- Turns inside a sealed actuator and drives a nut that pushes or pulls a rod.
- Load: 3.8 kN either way, 5.4 kN at the peak. It must hold that load without power.
- Datum: z = 0 at the actuator's base pin, z along the screw.
- Two angular contact bearings, 12 x 32 x 10, at z 19 to 29 and 40 to 50.
- Between them a gear with a 12 mm bore, 11 mm long, driven by a 4 x 4 x 10 key.
- A lock nut M10 x 1, 4 mm thick, clamps the stack from z = 19 downward.
- Nut: bronze, 24 mm long, threaded to suit the screw. Its near face travels from z = 52 to 102.
- Room: the lid's bore ends at z = 11.5. The hollow rod has a 17 mm bore that ends at z = 142 when drawn in.
- Greased and sealed. 24 a year.

Holding without power settles the thread first. The lead angle of Tr 16 x 4 is atan(4 / 44) = 5.2°, below a friction angle of about 7°, so the screw cannot run back.

It is turned from 42CrMo4 against the tailstock, with the keyseat milled and the surface blackened. A shoulder at z = 50 stops the front bearing. The 12 mm journal runs through both bearings and the gear. The M10 end reaches 2 mm into the rear bearing, so the lock nut clamps the ring and not the shaft.

In pull the whole load hangs on that M10 x 1 end: 3.8 kN / 60 mm² = 63 MPa, and 90 MPa at the peak.

An 11.4 mm relief behind the shoulder lets the threading tool run out. The thread ends at z = 128, so the nut is still fully engaged at its far end. Drawn in, about a third of the nut lies over the relief.

The part in build123d (millimetres):

```python
"""Lead screw."""

from functools import cache
from math import acos, atan2, cos, degrees, hypot, radians, sin, tan
from build123d import *

X = Vector(1, 0, 0)
Y = Vector(0, 1, 0)
CUT = Mode.SUBTRACT


def polar(r, angle, centre=(0, 0)):
    return centre[0] + r * cos(radians(angle)), centre[1] + r * sin(radians(angle))


BEARINGS = {"698": (8, 19, 6), "6002": (15, 32, 9), "6003": (17, 35, 10), "6206": (30, 62, 16), "6804": (20, 32, 7), "7201": (12, 32, 10)}
TIGHT = 0.005  # k5, on the diameter of the journal under the bearings
ACT_GEARS = 29
ACT_BEARINGS = (19, 40)
ACT_NUT = 52
ACT_STROKE = 50
ACT_LEAD = 4
NUT_L = 24
TR_D, TR_TIP, TR_ANGLE = 16, 1.4, 30


def at(axis, w, u, v):
    """The point w along an axis, with u and v on the other two in the order x, y, z."""
    return Vector(w, u, v) if axis.X else Vector(u, w, v) if axis.Y else Vector(u, v, w)


def outline(axis, w, circles):
    """A wire that runs anticlockwise round circles (u, v, r): r > 0 is convex, r < 0 concave, 0 a corner."""
    if len(circles) == 1:
        return Wire.make_circle(circles[0][2], Plane(at(axis, w, *circles[0][:2]), z_dir=axis))
    ways = [degrees(atan2(b[1] - a[1], b[0] - a[0]) - acos((a[2] - b[2]) / hypot(b[0] - a[0], b[1] - a[1]))) for a, b in zip(circles, [*circles[1:], circles[0]])]
    edges = []
    for k, (u, v, r) in enumerate(circles):
        come, go, after = ways[k - 1], ways[k], circles[(k + 1) % len(circles)]
        turn = (go - come) % 360 if r > 0 else -((come - go) % 360)
        if r:
            edges.append(Edge.make_three_point_arc(*(at(axis, w, *polar(r, come + turn * f, (u, v))) for f in (0, 0.5, 1))))
        edges.append(Edge.make_line(at(axis, w, *polar(r, go, (u, v))), at(axis, w, *polar(after[2], go, after))))
    return Wire(edges)


def sketch(axis, w, circles):
    """The face inside an outline; it is extruded along its axis."""
    face = Face(outline(axis, w, circles))
    return face if face.normal_at().dot(axis) > 0 else -face


def polygon(*corners):
    """The circles of an anticlockwise polygon whose corners are (u, v) or (u, v, radius)."""
    circles = []
    for k, corner in enumerate(corners):
        before, here, after = (Vector(*corners[i % len(corners)][:2]) for i in (k - 1, k, k + 1))
        a, b, r = (before - here).normalized(), (after - here).normalized(), corner[2] if len(corner) > 2 else 0
        centre = here + (a + b).normalized() * (r / sin(acos(a.dot(b)) / 2))
        circles.append((centre.X, centre.Y, r if b.cross(a).Z > 0 else -r))
    return circles


def slot(a, b, d):
    return [(*a, d / 2), (*b, d / 2)]


def section(*corners):
    """Half the section of a turned piece, as (radius, z) or (radius, z, corner radius), anticlockwise."""
    return Face(outline(Y, 0, polygon(*corners)))


def keyseat(width, length, floor, z):
    """A DIN 6885 keyseat on +X of a shaft along Z."""
    extrude(sketch(X, floor, slot((0, z - (length - width) / 2), (0, z + (length - width) / 2), width)), width, mode=CUT)


def trapezoid_groove(root, mouth, start, turns):
    """Cuts a right-hand Tr 16 x 4 groove from the radius of its root to that of its mouth; its middle passes +X at z = start."""
    wide = TR_TIP / 2 + abs(mouth - root) * tan(radians(TR_ANGLE / 2))
    corners = [(root, 0, -TR_TIP / 2), (root, 0, TR_TIP / 2), (mouth, 0, wide), (mouth, 0, -wide)]
    turn = Solid.sweep(Face(Wire.make_polygon(corners)), Wire(Edge.make_helix(ACT_LEAD, ACT_LEAD, TR_D / 2 - 1)), is_frenet=True)
    for k in range(turns):
        add(Pos(0, 0, start + k * ACT_LEAD) * turn, mode=CUT)


@cache
def make_lead_screw():
    """Tr 16 x 4, with an M10 x 1 end for the lock nut."""
    r, shoulder, tip = TR_D / 2, ACT_BEARINGS[1] + BEARINGS["7201"][2], ACT_NUT + ACT_STROKE + NUT_L + 2
    with BuildPart() as screw:
        revolve(section((0, 12.5), (4.3, 12.5), (5, 13.2), (5, ACT_BEARINGS[0] + 2), (5.5, ACT_BEARINGS[0] + 2), (6 + TIGHT / 2, ACT_BEARINGS[0] + 2.5), (6 + TIGHT / 2, shoulder), (r, shoulder),
                        (r, ACT_NUT - 0.5), (r - 2.3, ACT_NUT - 0.5), (r - 2.3, ACT_NUT + 6), (r, ACT_NUT + 8.3), (r, tip - 2.3), (r - 2.3, tip), (0, tip)), Axis.Z)
        trapezoid_groove(r - 2.25, r + 0.3, ACT_NUT + 1.5 * ACT_LEAD - 2, (tip - ACT_NUT) // ACT_LEAD)
        keyseat(4, 10, 3.5, (ACT_GEARS + ACT_BEARINGS[1]) / 2)
    return screw.part


result = make_lead_screw()
```
